At the right end of an orchard mower the outermost blade sweeps a 370 mm circle, 70 mm above the ground, and passes beyond the deck that carries it; a guard must cover it there, keep feet away and turn what it throws toward the ground. With x outward from the mower's middle, y forward and z from the ground, the blade's shaft is at x = 880, y = 82 mm, and the deck's end wall is at x = 993 mm, from z = 171 to 206 mm, with M8 threads at y = ±150, z = 188 mm. A caster ahead sweeps a radius of 232 mm round x = 935, y = 602 mm, the guard may reach x = 1,400 mm at most, someone may step on its edge with 500 N, and 25 are needed a year.

The blade reaches x = 1,065 mm, so a cover bolted to the end wall has to stand out well past that. I bend it from one 4 mm S355 sheet: an upright flange on the wall, a short level strip, then a skirt sloping down at 18°.

The skirt ends at x = 1,234 mm, about 170 mm outside the blade's circle and some 40 mm above its plane. It sends down what flies up against it, but alone it would let a stone thrown level pass under it, and the 111 mm below its edge would let a shoe in toward the blade. So a 4 mm steel lip is welded under the outer edge and the cut-back corner, down to z = 60 mm, which is 10 mm below the blade. Across the front, steel as low as that would gather prunings, so there the lip stops at z = 95 mm and has three M5 threads for a rubber curtain that hangs down to z = 60 mm. I ask the designer of the deck's front curtain, which ends at x = 1,063 mm, for this one too: 6 mm thick, 150 mm wide from x = 1,060 mm outward, and 55 mm high. It hangs some 30 mm behind the deck's curtain, and between the two a stone can still leave, outward and a little forward; I ask the same designer to close that gap too. Whether that keeps a foot away is still to be tested. Beside the deck, up to x = 1,057 mm, the guard's rear stays open like the deck's own, so that the cuttings get out. A stone can leave there too, straight back; whether the mower's whole rear needs a curtain I put to the lead engineer.

A step on the skirt's edge would bend the bare sheet at the 356 mm long flange with 500 × 236 / 950 mm³ = 124 MPa if the whole flange shared it. But two bolts hold the flange, and a step at the front corner loads mostly one of them, where some 60 mm of sheet works: 500 × 236 / 160 mm³ = 740 MPa, twice what S355 bears. So a 10 × 20 mm steel bar is welded along the flange under the bolt heads, which takes M8 × 25 bolts of class 8.8, and a 6 mm rib, 28 mm high at the bar and lower toward its tip, is welded on the sheet from each end of that bar to the outer corner. At the front the rib alone takes 500 × 265 / 784 mm³ = 169 MPa. The bolt there sits 9 mm above the line on which the flange tips, and is pulled with 500 × 241 / 9 = 13,400 N; it bears 21,000 N. Between the ribs' tips, 494 mm apart, the lip stiffens the edge: it is 52 mm high, and a step in the middle bends it with 500 × 494 / 4 / 1,800 mm³ = 34 MPa.

The front edge stops at y = 320 mm, 58 mm clear of the caster's sweep. At the rear it runs on to y = −398 mm, with the outer corner cut back and rounded. Two 9 mm holes through flange and bar take the bolts, and the sheet's outline and the lip's edge at z = 60 mm get a 0.4 mm edge break. The lip's front edge at z = 95 mm is sharp in the model; it needs the same by hand, or it would cut the rubber.

CAD program (build123d, mm):

```python
"""Right end guard."""

import math
from build123d import *

CLEAR = {3: 3.4, 4: 4.5, 5: 5.5, 6: 6.6, 8: 9, 10: 11, 12: 13.5, 16: 17.5, 18: 20}  # clearance holes
EDGE_BREAK = 0.4  # ground round the large sheets and tube ends that a hand can reach; small pieces are tumbled
FINGER_HOLE = 10  # a finger gets into wider openings, so their edges are broken too where they lie open
BEND_RELIEF = 1  # a short flange begins to bend that far beyond its sheet's edge


def pair(u, v):
    return [(u, v), (-u, v)]


def sin(degrees):
    return math.sin(math.radians(degrees))


def cos(degrees):
    return math.cos(math.radians(degrees))


PAN_OUT = 993
PAN_HALF = 190
PAN_BOTTOM = 171
PAN_TOP = 206
MAT_REAR = -392
END_GUARD_T, END_GUARD_BOLTS, END_GUARD_KNEE, END_GUARD_SLOPE, END_GUARD_FRONT = 4, pair(150, 188), 1048, 18, 320
END_GUARD_LIP, END_GUARD_LIP_Z, END_GUARD_LIP_BEND = [(10, 314), (189, 314), (189, -189), (95, -355), (10, -391)], 60, 12  # its middle line, as run down the slope and y; it ends 10 below the blade
END_GUARD_RAIL_Z, END_GUARD_RAIL_OUT, END_GUARD_CURTAIN_SCREWS = 95, 1205, [(x, 106) for x in (1080, 1135, 1190)]  # in front the lip stops higher, and a rubber curtain hangs from it
END_GUARD_BAR_HALF, END_GUARD_BAR_Z, END_GUARD_BAR_T = 174, (180, 200), 10  # under the bolt heads
END_GUARD_RIB_T, END_GUARD_RIB_RUN, END_GUARD_RIBS = 6, 182, [(162, 308), (-167, -186)]  # y at root and tip; they leave room for a socket on the bolts


def contour(*points, mode=Mode.ADD):
    """A closed outline. A third number rounds that corner; a negative one chamfers it."""
    if sum(a[0] * b[1] - b[0] * a[1] for a, b in zip(points, points[1:] + points[:1])) < 0:
        points = points[::-1]
    ends = []
    for before, here, after in zip(points[-1:] + points[:-1], points, points[1:] + points[:1]):
        tip, size = Vector(*here[:2]), here[2] if len(here) > 2 else 0
        back, on = (Vector(*before[:2]) - tip).normalized(), (Vector(*after[:2]) - tip).normalized()
        half = math.acos(max(-1, min(1, back.dot(on)))) / 2
        reach = size / math.tan(half) if size > 0 else -size
        crown = tip + (back + on).normalized() * (size / math.sin(half) - size) if size > 0 else None
        ends.append((tip + back * reach, crown, tip + on * reach))
    with BuildLine() as line:
        for (start, crown, end), following in zip(ends, ends[1:] + ends[:1]):
            if crown is not None:
                ThreePointArc(start, crown, end)
            for a, b in [(end, following[0])] + [(start, end)] * (crown is None):
                if (a - b).length > 1e-6:
                    Line(a, b)
    make_face(line.edges(), mode=mode)


def holes(d, centres=((0, 0),), mode=Mode.SUBTRACT):
    with Locations(*centres):
        Circle(d / 2, mode=mode)


def discs(d, centres=((0, 0),)):
    holes(d, centres, Mode.ADD)


def folded(t, r, *points):
    """The section of a sheet of thickness t along its middle line, with inside radius r at each bend."""
    line = [Vector(*p) for p in points]
    runs = [(b - a).normalized() for a, b in zip(line, line[1:])]
    left, right = [], []
    for tip, a, b in zip(line, runs[:1] + runs, runs + runs[-1:]):
        out = Vector(-(a + b).Y, (a + b).X) * (t / 2 / (1 + a.dot(b)))
        turn = a.cross(b).Z
        inner, outer = (0, 0) if abs(turn) < 1e-9 else (r, r + t) if turn > 0 else (r + t, r)
        left.append((*tuple(tip + out)[:2], inner))
        right.append((*tuple(tip - out)[:2], outer))
    contour(*left, *right[::-1])


def hand(side):
    """Turns the open part into its left-hand twin."""
    if side < 0:
        mirror(about=Plane.YZ, mode=Mode.REPLACE)


def skins(sheet):
    """The faces of a sheet's two sides: its two largest flats, and all that run on from them through the bends."""
    faces = {face: set(face.edges()) for face in sheet.faces()}
    found = list(sheet.faces().filter_by(GeomType.PLANE).sort_by(SortBy.AREA)[-2:])
    for here in found:
        found += [face for face, edges in faces.items() if face not in found and any(here.normal_at(e @ 0.5).dot(face.normal_at(e @ 0.5)) > 0.9999 for e in edges & faces[here])]
    return found


def cut_edges(faces, openings=False):
    """The edges of the outline of those faces, and with openings also those round their wider holes."""
    wires = [face.outer_wire() for face in faces] + [wire for face in faces for wire in face.inner_wires() if openings and wire.length > math.pi * FINGER_HOLE]
    edges = [edge for wire in wires for edge in wire.edges()]
    return [edge for edge in edges if edges.count(edge) == 1]


def break_edges(piece, size, sides=skins, openings=False):
    """Chamfers the outline of the open piece on both of its sides; with a size of 0 it stays as it is cut."""
    if size:
        chamfer(cut_edges(sides(piece.part), openings), size)


side = 1
broken = EDGE_BREAK

t, stub = END_GUARD_T, 10
mid, knee = PAN_BOTTOM + t / 2, END_GUARD_KNEE
slope = Plane((knee, 0, mid), x_dir=(cos(END_GUARD_SLOPE), 0, -sin(END_GUARD_SLOPE)), z_dir=(sin(END_GUARD_SLOPE), 0, cos(END_GUARD_SLOPE)))
with BuildPart() as lip:  # welded under the skirt
    with BuildSketch(Plane.XY.offset(END_GUARD_LIP_Z)):
        folded(t, END_GUARD_LIP_BEND, *[(knee + run * cos(END_GUARD_SLOPE), y) for run, y in END_GUARD_LIP])
    extrude(amount=PAN_BOTTOM + t - END_GUARD_LIP_Z)
    split(bisect_by=slope, keep=Keep.BOTTOM)
    break_edges(lip, broken, lambda part: part.faces().sort_by(Axis.Z)[:1])
    with BuildSketch(Plane.XZ.offset(-END_GUARD_FRONT)):
        contour((knee, 0), (END_GUARD_RAIL_OUT, 0), (END_GUARD_RAIL_OUT, END_GUARD_RAIL_Z), (knee, END_GUARD_RAIL_Z))
        discs(5, END_GUARD_CURTAIN_SCREWS)  # tapped M5
    extrude(amount=16, mode=Mode.SUBTRACT)

ribs = []  # they lead a step on the outer corners to the bar
root_x, foot, top = PAN_OUT + t + END_GUARD_BAR_T, mid + 1, PAN_TOP - 3
edge_x, edge_foot = knee + 195 * cos(END_GUARD_SLOPE), foot - 195 * sin(END_GUARD_SLOPE)
for root, tip in END_GUARD_RIBS:
    with BuildPart() as rib:
        with BuildSketch():
            folded(END_GUARD_RIB_T, 0, (PAN_OUT + t, root), (knee + END_GUARD_RIB_RUN * cos(END_GUARD_SLOPE), tip))
        extrude(amount=PAN_TOP)
        with BuildSketch(Plane.XZ.offset(-END_GUARD_FRONT)):
            contour((root_x, foot), (knee, foot), (edge_x, edge_foot), (edge_x, edge_foot + 11), (knee, top), (root_x, top))
        extrude(amount=2 * END_GUARD_FRONT, mode=Mode.INTERSECT)
    ribs.append(rib.part)

with BuildPart() as guard:
    with BuildSketch(Plane.XZ.offset(-END_GUARD_FRONT)):
        folded(t, t, (PAN_OUT + 2 * t + BEND_RELIEF, mid), (knee, mid), (knee + stub * cos(END_GUARD_SLOPE), mid - stub * sin(END_GUARD_SLOPE)))
    extrude(amount=END_GUARD_FRONT - MAT_REAR + 6)
    with BuildSketch(slope):
        contour((stub, MAT_REAR - 6), (100, -360, 30), (195, -190, 30), (195, END_GUARD_FRONT, 20), (stub, END_GUARD_FRONT))
    extrude(amount=t / 2, both=True)
    with BuildSketch(Plane.XZ):
        folded(t, t, (PAN_OUT + t / 2, PAN_TOP - 3), (PAN_OUT + t / 2, mid), (PAN_OUT + 4 * t, mid))
    extrude(amount=PAN_HALF - 12, both=True)
    with BuildSketch(Plane.YZ.offset(PAN_OUT)):
        discs(CLEAR[8], END_GUARD_BOLTS)
    extrude(amount=t, mode=Mode.SUBTRACT)
    break_edges(guard, broken)
    with BuildSketch(Plane.YZ.offset(PAN_OUT + t)):  # the bar
        low, high = END_GUARD_BAR_Z
        contour((-END_GUARD_BAR_HALF, low), (END_GUARD_BAR_HALF, low), (END_GUARD_BAR_HALF, high), (-END_GUARD_BAR_HALF, high))
        holes(CLEAR[8], END_GUARD_BOLTS)
    extrude(amount=END_GUARD_BAR_T)
    add([lip.part, *ribs])
    hand(side)

result = guard.part
```
